This is the backbone of a 9 kg folding quadcopter; 100 are needed a year. Datum: x from the mid-plane, y rearward from the rotors' centre, z up from the belly shell's seat (M3 at x ±29, y -78 and 60).

- Front arm spar: seat z 15.5; 4 mm dowels (±12, -133.6); M4 (±14, -145.6), (±24, -134.6).
- Rear spar: seat z 5.5; dowels (±12, 115.2); M4 (±14, 127.2), (±24, 116.2).
- Leg sockets: faces x ±42; M4 at y -80 and -40, z 12 and 30.
- Payload dampers, from below: face z 11; M4 (±33, -149), (±33, -121).
- Power board: z 9.5; M3 at x ±20, y -78, -9, 60.
- Belly shell's cameras: (0, -45), (0, 25); their 13 mm bosses rise to z 0.5. Their 1 mm leads run forward under the power board at z 7, then up past its edges at x ±33.7, y -68. Air inlets lie on both sides of them.
- Arm cables, 6 mm, from the spars to the power board: x ±6.5, over the front wall at about z 30 and the rear wall at about z 23.
- Cover plate and battery bay: z 37.8; M3 at x ±39, y -103, -94, -32, -24, 25, 74, 82.

Each front rotor pod lifts up to 71 N, each rear one 44 N. The payload is 2.7 kg.

Everything bolts to this piece at different levels, so I mill it in one block of 6061-T6 and anodise it. That keeps all the seats true to each other without moulds or welding.

Mass decides the rest. The floor is only 1.2 mm thick between ribs that carry the board's bosses, and has two 54 mm holes. The sides are 6.5 mm deep, because they must take M3 threads from above, but I pocket them from outside to channels with a 1.2 mm web. Full posts, 9 mm wide, remain at the leg screws.

The front shelf carries the two stronger pods and the payload, so it stays solid at 4.5 mm. Cheeks 5 mm thick tie it to the sides and run out into it with a 5.5 mm radius, since a sharp end there would concentrate the arms' bending. The rear shelf carries less: it has 3 mm cheeks and a 60 x 18 mm window. The top is open for the board, and the cover plate closes the section against twist.

The part in FreeCAD (millimetres):

```python
"""Centre frame. x and y are the brief's; the belly shell's seat, the brief's z = 0, lies at z = 272 here."""

import math
import FreeCAD as App
import Part
from FreeCAD import Vector

CLEAR = {2: 2.4, 2.2: 2.6, 2.9: 3.4, 3: 3.4, 4: 4.5}  # clearance holes
PITCH = {2: 0.4, 3: 0.5, 4: 0.7}
SUNK_HEAD = 2.24
FRONT_MOUTH, FRONT_SWEEP = (88, -165, 304), 23  # where an arm leaves its spar; degrees from x
REAR_MOUTH, REAR_SWEEP = (58, 140, 294), 28
SKID = (179, -60, 15.5)
WAIST_Z = 311
FRAME_HALF, FRAME_FRONT, FRAME_REAR, FRAME_BOTTOM, FRAME_WALL, REAR_BEVEL = 42, -158, 133, 272, 2, 19
TRAY_FRONT, TRAY_REAR, SHELF_UNDER, CHEEK_TS, CHEEK_ENDS = -99, 88, 283, (5, 3), (-122, 108)
TRAY_ENDS = (TRAY_FRONT + 2 * FRAME_WALL, TRAY_REAR - FRAME_WALL)
RIB_YS, RIB_TOP, BOARD_SEAT, FLOOR_HOLE = (-78, -9, 60), 276.5, 281.5, 54
FRAME_FLOOR, REAR_WINDOW, REAR_WINDOW_Y = 1.2, (60, 18), 100  # only the rear shelf has a window: the front one carries four rotors and the payload
SIDE_T, SIDE_WEB, SIDE_FLANGE, SIDE_POST = 6.5, 1.2, 2, 9  # each side is a channel, open outward, with a post at the leg's screws
SIDE_HOLE, SIDE_HOLE_YS = 20, (-60, -2, 49)
BOARD_BOSS_X, BOARD_BOSS_D, BELLY_SCREW_X, BELLY_EYE_YS = 20, 7, 29, (-45, 25)
LEG_PAD_Z = 293
LEG_SCREWS = [(y, z) for y in (-20, 20) for z in (-9, 9)]
TOP_PLATE_T, RIM_X, RIM_BOSS = 1.2, 39, (6, 13)  # the top plate closes the frame to a box, which carries the twist between the spars
FRAME_TOP = WAIST_Z - TOP_PLATE_T
BAY_SCREW_YS, TOP_PLATE_YS = (-24, 74), (-94, -32, 25, 82)
CABLE_NOTCH = 54
CUTTER_R = 5.5
SMALL_CUTTER_R = 3.2
DAMPERS = [(x, y) for x in (-33, 33) for y in (-149, -121)]
SPAR_H = 33
SPAR_SCREWS, SPAR_DOWELS = [(-24, -7), (24, -7), (-14, -18), (14, -18)], [(-12, -6), (12, -6)]
DOWEL_D = 4
SHELF_POST_Y = -103
SIDES = (1, -1)
X, Z = Vector(1, 0, 0), Vector(0, 0, 1)


def block(x0, x1, y0, y1, z0, z1):
    return Part.makeBox(x1 - x0, y1 - y0, z1 - z0, Vector(x0, y0, z0))


def rounded(shape, r, axis=Z):
    """The straight-edged shape with its edges along the axis filleted."""
    edges = []
    for e in shape.Edges:
        along = e.Vertexes[1].Point - e.Vertexes[0].Point
        if abs(along.dot(axis)) > 0.999 * along.Length:
            edges.append(e)
    return shape.makeFillet(r, edges)


def pins(spots, d, start, end):
    """A round along z at each spot, from start to end."""
    return [Part.makeCylinder(d / 2, end - start, Vector(x, y, start)) for x, y in spots]


def countersunk(spots, z, size, depth):
    """Holes for ISO 10642 screws, driven upward, whose heads end at z."""
    head, clear = SUNK_HEAD * size, CLEAR[size]
    sink = (head - clear) / 2
    hole = Part.makeCone(head / 2, clear / 2, sink).fuse(Part.makeCylinder(clear / 2, depth - sink, Vector(0, 0, sink)))
    return [hole.translated(Vector(x, y, z)) for x, y in spots]


def drilled(spots, z, d, depth, thread, thread_depth):
    """Blind tapped holes with the drill's point."""
    tip = Part.makeCone(0.005, d / 2, 0.3 * d, Vector(0, 0, -depth - 0.3 * d))
    core = Part.makeCylinder(d / 2, depth - thread_depth, Vector(0, 0, -depth))
    tapped = Part.makeCylinder(thread / 2, thread_depth, Vector(0, 0, -thread_depth))
    hole = tip.fuse(core).fuse(tapped).removeSplitter()
    return [hole.translated(Vector(x, y, z)) for x, y in spots]


def both(x, *rest):
    return [(s * x, *rest) for s in SIDES]


def on_spar(mouth, sweep, outward, spots):
    """A spar's origin is the apex of its V, which opens toward its own -y."""
    apex = mouth[1] - outward * mouth[0] * math.tan(math.radians(sweep))
    return [(-outward * x, apex - outward * y) for x, y in spots]


SPARS = [(FRONT_MOUTH, FRONT_SWEEP, -1), (REAR_MOUTH, REAR_SWEEP, 1)]
SHELF_TOPS = (FRONT_MOUTH[2] - SPAR_H / 2, REAR_MOUTH[2] - SPAR_H / 2)
BOARD_BOSSES = [p for y in RIB_YS for p in both(BOARD_BOSS_X, y)]
BELLY_SCREWS = [p for y in RIB_YS[::2] for p in both(BELLY_SCREW_X, y)]
BAY_SCREWS, TOP_PLATE_SCREWS = ([p for y in ys for p in both(RIM_X, y)] for ys in (BAY_SCREW_YS, TOP_PLATE_YS))
SHELF_SCREWS = both(RIM_X, SHELF_POST_Y)


def frame_body():
    bevel_x, bevel_y = FRAME_HALF - REAR_BEVEL, FRAME_REAR - REAR_BEVEL
    outline = [
        (-FRAME_HALF, FRAME_FRONT),
        (FRAME_HALF, FRAME_FRONT),
        (FRAME_HALF, bevel_y),
        (bevel_x, FRAME_REAR),
        (-bevel_x, FRAME_REAR),
        (-FRAME_HALF, bevel_y),
    ]
    points = [Vector(x, y, FRAME_BOTTOM) for x, y in outline]
    face = Part.Face(Part.makePolygon(points + points[:1]))
    return rounded(face.extrude(Vector(0, 0, FRAME_TOP - FRAME_BOTTOM)), 7)


def frame_pocket():
    half = FRAME_HALF - SIDE_T
    return rounded(block(-half, half, *TRAY_ENDS, RIB_TOP, RIB_TOP + 40), CUTTER_R)


def frame_panels():
    """The thin floor between the ribs."""
    half, gap, z = FRAME_HALF - SIDE_T, BOARD_BOSS_D / 2, FRAME_BOTTOM + FRAME_FLOOR
    ends = [TRAY_ENDS[0] - gap, *RIB_YS, TRAY_ENDS[1] + gap]
    return [rounded(block(-half, half, front + gap, rear - gap, z, z + 40), CUTTER_R) for front, rear in zip(ends, ends[1:])]


def frame_windows():
    width, length = REAR_WINDOW
    rear = block(-width / 2, width / 2, REAR_WINDOW_Y - length / 2, REAR_WINDOW_Y + length / 2, FRAME_BOTTOM, FRAME_BOTTOM + 40)
    eyes = pins([(0, y) for y in BELLY_EYE_YS], FLOOR_HOLE, FRAME_BOTTOM, FRAME_BOTTOM + 40)
    return eyes + [rounded(rear, CUTTER_R)]


def frame_side_windows():
    z = (FRAME_BOTTOM + FRAME_TOP) / 2
    return [Part.makeCylinder(SIDE_HOLE / 2, 2 * FRAME_HALF, Vector(-FRAME_HALF, y, z), X) for y in SIDE_HOLE_YS]


def frame_side_pockets(s):
    """Before, between and behind the leg's two posts, round the bosses of the rim's screws."""
    low, high, under, half = FRAME_BOTTOM + SIDE_FLANGE, FRAME_TOP - SIDE_FLANGE, FRAME_TOP - RIM_BOSS[1], RIM_BOSS[0] / 2
    post, (first, last), middle = LEG_SCREWS[-1][0], BAY_SCREW_YS, TOP_PLATE_YS[2]
    front, rear = SKID[1] + post + SIDE_POST / 2, TOP_PLATE_YS[-1]
    inside = (low + high) / 2  # the two upper pockets start within the long one
    depth = SIDE_T - SIDE_WEB
    x0, x1 = s * FRAME_HALF - depth, s * FRAME_HALF + depth
    pockets = [
        (SKID[1] - post + SIDE_POST / 2, SKID[1] + post - SIDE_POST / 2, low, high),
        (TRAY_ENDS[0], 2 * SKID[1] - front, low, under),
        (front, rear, low, under),
        (first + half, middle - half, inside, high),
        (middle + half, last - half, inside, high),
    ]
    return [rounded(block(x0, x1, *pocket), SMALL_CUTTER_R, X) for pocket in pockets]


def shelf_room(end):
    """What is open above the front (0) or rear (1) shelf; a cheek on each side ties the spar to the walls."""
    z, half = SHELF_TOPS[end], FRAME_HALF - CHEEK_TS[end]
    outer, inner = CHEEK_ENDS[end], (TRAY_FRONT, TRAY_REAR)[end]
    back = (-60, 0)[end]
    room = block(-50, 50, outer + back, outer + back + 60, z, z + 40)
    between = rounded(block(-half, half, inner + back, inner + back + 60, z, z + 40), 9)
    return room.fuse(between).removeSplitter()


frame = frame_body()
for end in (0, 1):
    frame = frame.cut(shelf_room(end)).removeSplitter()
cheek_ends = [
    e for e in frame.Edges
    if abs(e.CenterOfMass.y - CHEEK_ENDS[0]) < 0.01 and abs(e.CenterOfMass.z - SHELF_TOPS[0]) < 0.01 and e.BoundBox.YLength < 0.01
]
frame = frame.makeFillet(CUTTER_R, cheek_ends)  # the front cheeks run out into their shelf
frame = frame.cut(block(-50, 50, -170, TRAY_FRONT + 2, 260, SHELF_UNDER)).removeSplitter()
frame = frame.cut(frame_pocket()).removeSplitter()
frame = frame.cut(frame_panels()).removeSplitter()
frame = frame.cut(frame_windows()).removeSplitter()
frame = frame.cut(block(-CABLE_NOTCH / 2, CABLE_NOTCH / 2, -110, 100, SHELF_TOPS[0], 320)).removeSplitter()
frame = frame.fuse(pins(BOARD_BOSSES, BOARD_BOSS_D, RIB_TOP, BOARD_SEAT)).removeSplitter()
frame = frame.cut(pins(BOARD_BOSSES + BELLY_SCREWS, 3, BOARD_SEAT - 12, BOARD_SEAT)).removeSplitter()
frame = frame.cut(drilled(SHELF_SCREWS + BAY_SCREWS + TOP_PLATE_SCREWS, FRAME_TOP, 3 - PITCH[3], 10, 3, 7.5)).removeSplitter()
frame = frame.cut(pins(DAMPERS, 4, SHELF_TOPS[0] - 6, SHELF_TOPS[0])).removeSplitter()
for spar, top, under in zip(SPARS, SHELF_TOPS, (SHELF_UNDER, FRAME_BOTTOM)):
    frame = frame.cut(pins(on_spar(*spar, SPAR_DOWELS), DOWEL_D, top - 6, top)).removeSplitter()
    frame = frame.cut(countersunk(on_spar(*spar, SPAR_SCREWS), under, 4, 6)).removeSplitter()
leg_holes = [
    Part.makeCylinder(4 / 2, SIDE_T, Vector(s * FRAME_HALF, SKID[1] + y, LEG_PAD_Z + z), Vector(-s, 0, 0))
    for s in SIDES for y, z in LEG_SCREWS
]
frame = frame.cut(leg_holes).removeSplitter()
frame = frame.cut(frame_side_windows()).removeSplitter()
for s in SIDES:
    frame = frame.cut(frame_side_pockets(s)).removeSplitter()

result = frame
Part.show(result)
```
